This part holds a short piercing needle under a moving slide. It comes off by hand, so that the needle can be changed. A finer needle slides through both.

Heights are from the slide's underside, on the needle's axis.
- Above: a hollow body with a male M6 thread comes down through the slide. Its 4.8 mm end, with a 2 mm bore, stops at -9.75 and must seal on an O-ring 2 x 1.5, squeezed to 1.25.
- Piercing needle: tube, 1.2 outside, 0.8 bore, tip at -43.2. Thrust up to 60 N.
- Fine needle: 0.6 mm, cut square, fed in from above. It must not catch, and air must pass round it.
- A coil spring of 9.6 mm bore surrounds the part.
- A sprung foot with a 3.6 mm hole rises to -16 and needs a stop there.
- Wetted by solvents; 400 a year.

Every feature is round and on one axis, and solvents run through it, so it is turned from 303 stainless bar and passivated.

The M6 thread is 8.5 deep, with a 5 mm seat for the O-ring below it. The body is 9 mm across, which centres the spring with 0.3 to spare, and is knurled for the fingers.

Under the seat a 60° funnel narrows from 2.2 to a 0.7 mm throat. The piercing needle is bonded in a 1.25 mm socket, 6 deep, and butts against the step beneath. Since the throat is narrower than the needle's 0.8 bore, the square end of the fine needle meets no edge on its way down. The 0.05 left round it lets air through.

The step also takes the thrust: 60 N on the tube's 0.63 mm² is 95 MPa, which the steel bears.

A shoulder at -16 stops the foot, and the 3 mm nose below it enters the foot's hole.

The model, in CadQuery:

```python
"""Needle nut. The piercing needle butts under a funnel of 60 degrees, whose throat is narrower than its bore: the sample needle meets no edge.
Z counts from the underside of the machine's base; the slide's underside is at z = 208."""

import math
import cadquery as cq

PIERCE_SHELF = (208, 222)
VIAL_FOOT_Z = (164, 170)
FOOT_STROKE = 22
OUTER_NEEDLE = (1.2, 0.2, 164.8, 195)


def slope(height, angle):
    return height * math.tan(math.radians(angle))


NUT_LOW = VIAL_FOOT_Z[1] + FOOT_STROKE
RING_Z = PIERCE_SHELF[0] - 11
NUT_R, NUT_NOSE, THROAT, FUNNEL = 4.5, 3, 0.7, 2.2

top, r, socket, low = PIERCE_SHELF[0], (OUTER_NEEDLE[0] + 0.05) / 2, OUTER_NEEDLE[3], NUT_LOW - NUT_NOSE
nut = (
    cq.Workplane("XZ")
    .polyline([
        (r, low), (1.2, low), (1.5, low + 0.3), (1.5, NUT_LOW), (3, NUT_LOW), (NUT_R, NUT_LOW + 2), (NUT_R, top), (3, top),
        (3, RING_Z + 2.5), (2.5, RING_Z + 2.5), (2.5, RING_Z), (FUNNEL / 2, RING_Z),
        (THROAT / 2, RING_Z - slope((FUNNEL - THROAT) / 2, 60)), (THROAT / 2, socket), (r, socket),
    ])
    .close()
    .revolve(360, (0, 0, 0), (0, 1, 0))
)

result = nut
```
